- Job: in a benchtop pipetting robot, close the floor of the slot behind the bulkhead, under the moving arm, and carry the sensor that marks the arm's home.
- Datum: x from the middle of the machine, y backward from the bulkhead's front face, z = 0 at the finished top surface.
- Side frames at x = ±225. A thick rail plate stands across the back at y = 47.
- At this height the bulkhead is cut away between the side frames. A strip across its front closes the opening up to the shelf, with its back face at y = 0 and its top edge at z = 0.
- Two round posts, 12.7 mm across and tapped M4, hold it up at x = ±149, y = 29.
- The slotted light barrier stands on top at x = -162, on two M3 screws at y = 10.1 and 29.1. The arm's vane passes with its lower edge at z = 5.
- The barrier's lead and plug go down to the base close by, through a rubber grommet made for a 12 mm hole.
- Load: its own weight and the sensor's; indoor air, odd drips.
- 300 a year.

The part is a flat shelf with a few holes, so I laser-cut it from 6061-T6 plate, drill it in a jig and anodise it. A folded sheet would need inserts for the sensor's threads.

Thickness comes from those threads: 6.35 mm gives M3 two diameters of depth. It also takes the M4 countersinks, which are about 2.5 mm deep and leave 3.9 mm under the heads. The post screws lie flush.

The outline is 449 by 46.4 mm. That leaves 0.5 mm at each side frame, and 0.3 mm to the bulkhead's front plane and to the rail plate, so it drops in without fitting yet leaves no gap for a dropped screw. The 12 mm lead hole sits at x = -180, y = 24, 18 mm to the left of the barrier, so the lead stays short and out of the vane's way.

The model, in CadQuery:

```python
"""Ledge, in the machine's coordinates: the brief's y = 0 lies at y = 74 here, and its z = 0 at z = 130."""

import cadquery as cq

SIDES = (-1, 1)
THIN = 1.21
P4 = 6.35
CLEAR = {2: 2.4, 2.5: 2.9, 3: 3.4, 4: 4.5, 5: 5.5, 6: 6.6}
SUNK_HEAD = 2.24  # times the thread, ISO 10642
BAY = 225  # half the width between the side frames, and of the opening in the bulkhead
BULKHEAD_Y = 74
LEDGE_Z = 130
TIP_OFFSET = 72
X_PLATE_Y = 121
X_BLOCK_Y = 93
X_HOME = -176
X_VANE = (-58, -20)
SENSOR_HOLES = 9.5
LEDGE_GROMMET = (-180, 98)
LEDGE_GROMMET_D = 12

LEDGE_POSTS = [(s * 149, 103) for s in SIDES]
X_SENSOR = (X_HOME + TIP_OFFSET + X_VANE[0], X_BLOCK_Y + THIN / 2)

result = (
    cq.Workplane("XY", origin=(0, 0, LEDGE_Z))
    .moveTo(0, (BULKHEAD_Y + X_PLATE_Y) / 2)
    .rect(2 * (BAY - 0.5), X_PLATE_Y - BULKHEAD_Y - 2 * 0.3)
    .extrude(-P4)
    .edges("|Z")
    .fillet(1)
    .pushPoints(LEDGE_POSTS)
    .cskHole(CLEAR[4], SUNK_HEAD * 4, 90)
    .pushPoints([(X_SENSOR[0], X_SENSOR[1] + s * SENSOR_HOLES) for s in SIDES])
    .hole(3)
    .pushPoints([LEDGE_GROMMET])
    .hole(LEDGE_GROMMET_D)  # the home barrier's plug passes it
)
```
